The last gear and output shaft of a 2.47 N·m servo, in one piece. Heights count from the shaft's lower end.

It is driven 3:1 by a hardened 14-tooth pinion, module 0.4, 20°, shifted +0.25, at 11.2 mm centres, with teeth from 6.95 to 11.7. On the pinion's axis, a 15.3 mm wheel turns from 11.7 to 14.0, and another of the same size from 3.55 to 4.65.

Bearings: 5 mm bore, 3 wide, from 0; and 6 mm bore, 3.5 wide, from 14.45. An O-ring of 5.8 mm bore runs on the shaft just above the upper one, and the cover ends at 19.5.

From there to 23.3 it carries a standard 25-tooth horn, 5.9 mm across, with an M3 screw. The horn can push sideways with 124 N. At the lower end a sensor coupler, 3.94 × 2.74 × 3 mm with round ends, must turn with the shaft. A 2.5 mm hardened stop pin hangs down at 6.1 mm radius, in line with the coupler's length, and takes 405 N. Make 20,000 a year.

Tooth load decides the material: 2.47/0.0084 = 294 N, or 171 MPa over a 4.3 mm face at module 0.4, and about 490 MPa at the root. I use 42CrMo4, turned from both ends and hobbed with 42 teeth, which are then hardened.

The face stops 0.45 mm below the neighbouring wheel. That wheel comes within 3.5 mm of this axis, so the hub above the teeth is 6.6 mm across and clears it by 0.2. The wheel below the teeth comes as near, and the 6.2 mm hub there clears it by 0.4.

The journals are ground 0.01 under the bearings' bores. Below the spline, a groove lets the vees run out, and a 20° cone leads the O-ring onto the shaft. The groove is the weakest section: 5.3 mm outside and 3 inside, it sees 94 MPa of torsion at stall.

The M3 thread is 6 mm deep. The coupler presses into a 3.9 × 2.7 slot. The pin's hole is 2.55 mm, for bonding, because a press could crack the hardened wall beside it.

The model, in build123d:

```python
"""Output gear."""

import math
from collections import namedtuple
from build123d import *

HEIGHT = 41
Gear = namedtuple("Gear", "module teeth shift tip")
OUTPUT_WHEEL = Gear(0.4, 42, -0.25, 17.3)
PRESSURE_ANGLE, BACKLASH = 20, 0.01  # backlash of each pinion and of the output wheel
END_PLAY, FACE_GAP = 0.1, 0.45  # the float of each gear either way, and the room between wheels that overlap
EDGE = 0.15  # chamfer of the blanks
FIRST_FACE, SECOND_FACE, THIRD_FACE, OUTPUT_FACE = 1.1, 1.4, 2.3, 4.3  # of the wheels
BUSH_H = 2.4
LOWER_BUSH_Z = 22.6
FIRST_Z = LOWER_BUSH_Z + BUSH_H + END_PLAY / 2
SECOND_Z = FIRST_Z + FIRST_FACE + FACE_GAP
THIRD_Z = OUTPUT_Z = SECOND_Z + SECOND_FACE + FACE_GAP
GEAR_TOP = OUTPUT_Z + OUTPUT_FACE + FACE_GAP + THIRD_FACE
Bearing = namedtuple("Bearing", "bore d w")
UPPER_BEARING, LOWER_BEARING = Bearing(6, 13, 3.5), Bearing(5, 11, 3)  # 618/6 and 618/5, open
UPPER_BEARING_Z, LOWER_BEARING_Z = GEAR_TOP + FACE_GAP, 21.5  # the heights up to here count from the servo's base, 21.5 below the shaft's lower end
JOURNAL_PLAY = 0.01
UPPER_JOURNAL, LOWER_JOURNAL = UPPER_BEARING.bore - JOURNAL_PLAY, LOWER_BEARING.bore - JOURNAL_PLAY
SPLINE_D, SPLINE_ROOT, SPLINE_TEETH, SPLINE_L = 5.9, 5.35, 25, 3.8  # 25T horn standard
SPLINE_LAND, SPLINE_CHAMFER = 0.06, 0.4  # the floor of each 90 degree vee; the tip's lead-in
SPLINE_RELIEF = 0.5  # groove in which the vees run out
SEAL_LEAD_ANGLE = 20  # cone that leads the shaft seal from that groove onto the journal (ISO 3601-2)
HORN_THREAD, HORN_PITCH, HORN_DEPTH, HORN_DRILL_DEPTH, HORN_SINK = 3, 0.5, 6, 8, 3.5  # M3 horn screw
HUB_D, LOWER_HUB_D, HUB_ROOT_R = 6.6, 6.2, 0.5
OUTPUT_PLAY = 0.15  # along the axis, so that the covers never load the bearings
OUTPUT_H, WHEEL_H, HUB_H = (z - LOWER_BEARING_Z for z in (HEIGHT + SPLINE_L, OUTPUT_Z, UPPER_BEARING_Z - OUTPUT_PLAY))
SLOT_W, SLOT_L, SLOT_DEPTH = 2.7, 3.9, 3  # holds the coupler
PEG_R = 6.1
PEG_HOLE = 2.55  # bonded, as a press would crack the hardened wall


def level(z):
    return Plane.XY.offset(z)


def polar(radius, degrees):
    return (radius * math.cos(math.radians(degrees)), radius * math.sin(math.radians(degrees)))


def section(points):
    """Half of a turned piece's section, from (radius, z) points."""
    with BuildSketch(Plane.XZ) as half:
        with BuildLine():
            Polyline(points, close=True)
        make_face()
    return half.sketch


def teeth_outline(gear, tip=None, backlash=BACKLASH):
    """Involute teeth with round roots; one tooth lies on +x."""
    alpha, pitch_r = math.radians(PRESSURE_ANGLE), gear.module * gear.teeth / 2
    base_r, root_r = pitch_r * math.cos(alpha), pitch_r + gear.module * (gear.shift - 1.25)
    tip_r = tip / 2 if tip else pitch_r + gear.module * (gear.shift + 1)
    thickness = gear.module * (math.pi / 2 + 2 * gear.shift * math.tan(alpha)) - backlash
    foot_r = max(base_r, root_r + 0.25 * gear.module)
    flank = []
    for k in range(5):
        r = foot_r + (tip_r - foot_r) * (k / 4) ** 1.5
        roll = math.acos(min(1, base_r / r))
        flank.append((r, math.degrees(thickness / (2 * pitch_r) + math.tan(alpha) - alpha - math.tan(roll) + roll)))
    step, foot, land = 360 / gear.teeth, flank[0][1], flank[-1][1]
    with BuildLine() as pitch:
        Spline([polar(r, -half) for r, half in flank])
        ThreePointArc(polar(tip_r, -land), (tip_r, 0), polar(tip_r, land))
        Spline([polar(r, half) for r, half in reversed(flank)])
        ThreePointArc(polar(foot_r, foot), polar(root_r, step / 2), polar(foot_r, step - foot))
    with BuildSketch() as outline:
        make_face([edge.rotate(Axis.Z, k * step) for k in range(gear.teeth) for edge in pitch.edges()])
    return outline.sketch


def output_outside():
    """Outside of the output gear, from the spline's tip down to the end of the lower journal."""
    tip, spline, groove, upper, lower = (d / 2 for d in (OUTPUT_WHEEL.tip, SPLINE_D, SPLINE_ROOT - 0.05, UPPER_JOURNAL, LOWER_JOURNAL))
    root, neck, face = OUTPUT_H - SPLINE_L, OUTPUT_H - SPLINE_L - SPLINE_RELIEF, WHEEL_H + OUTPUT_FACE
    cone = EDGE / math.tan(math.radians(SEAL_LEAD_ANGLE))
    return [(spline - SPLINE_CHAMFER, OUTPUT_H), (spline, OUTPUT_H - SPLINE_CHAMFER), (spline, root), (groove, root), (groove, neck),
            (upper - EDGE, neck), (upper, neck - cone), (upper, HUB_H), (HUB_D / 2, HUB_H), (HUB_D / 2, face), (tip - EDGE, face), (tip, face - EDGE),
            (tip, WHEEL_H + EDGE), (tip - EDGE, WHEEL_H), (LOWER_HUB_D / 2, WHEEL_H), (LOWER_HUB_D / 2, LOWER_BEARING.w), (lower, LOWER_BEARING.w),
            (lower, EDGE), (lower - EDGE, 0)]


def spline_outline():
    """The 25 straight vees, drawn on to where their flanks meet outside the shaft."""
    step, root = 360 / SPLINE_TEETH, SPLINE_ROOT / 2
    land = math.degrees(math.atan(SPLINE_LAND / 2 / root))
    c, s = polar(1, step / 2)
    crest = (root - SPLINE_LAND / 2) / (c - s)
    with BuildSketch() as outline:
        Polygon(*[polar(r, k * step + angle) for k in range(SPLINE_TEETH) for r, angle in ((root, -land), (root, land), (crest, step / 2))], align=None)
    return outline.sketch


core, thread = (HORN_THREAD - HORN_PITCH) / 2, HORN_THREAD / 2
floor, thread_end = OUTPUT_H - HORN_DRILL_DEPTH, OUTPUT_H - HORN_DEPTH
bore = [(0, 0), (0, floor - core / math.tan(math.radians(59))), (core, floor), (core, thread_end), (thread, thread_end),
        (thread, OUTPUT_H - HORN_SINK / 2 + thread), (HORN_SINK / 2, OUTPUT_H)]
with BuildPart() as gear:
    revolve(section(output_outside() + bore), Axis.Z)
    for z in (WHEEL_H, WHEEL_H + OUTPUT_FACE):
        fillet(gear.edges().filter_by(GeomType.CIRCLE).filter_by_position(Axis.Z, z - 0.01, z + 0.01).sort_by(SortBy.RADIUS)[0], HUB_ROOT_R)
    extrude(teeth_outline(OUTPUT_WHEEL), OUTPUT_H, mode=Mode.INTERSECT)
    with BuildSketch(level(OUTPUT_H)):
        Circle(SPLINE_D)
        add(spline_outline(), mode=Mode.SUBTRACT)
    extrude(amount=-SPLINE_L, mode=Mode.SUBTRACT)
    with BuildSketch():  # slot for the coupler
        SlotOverall(SLOT_L, SLOT_W)
    extrude(amount=SLOT_DEPTH, mode=Mode.SUBTRACT)
    with Locations((PEG_R, 0, WHEEL_H + OUTPUT_FACE)):
        Hole(PEG_HOLE / 2, OUTPUT_FACE)

result = gear.part
```
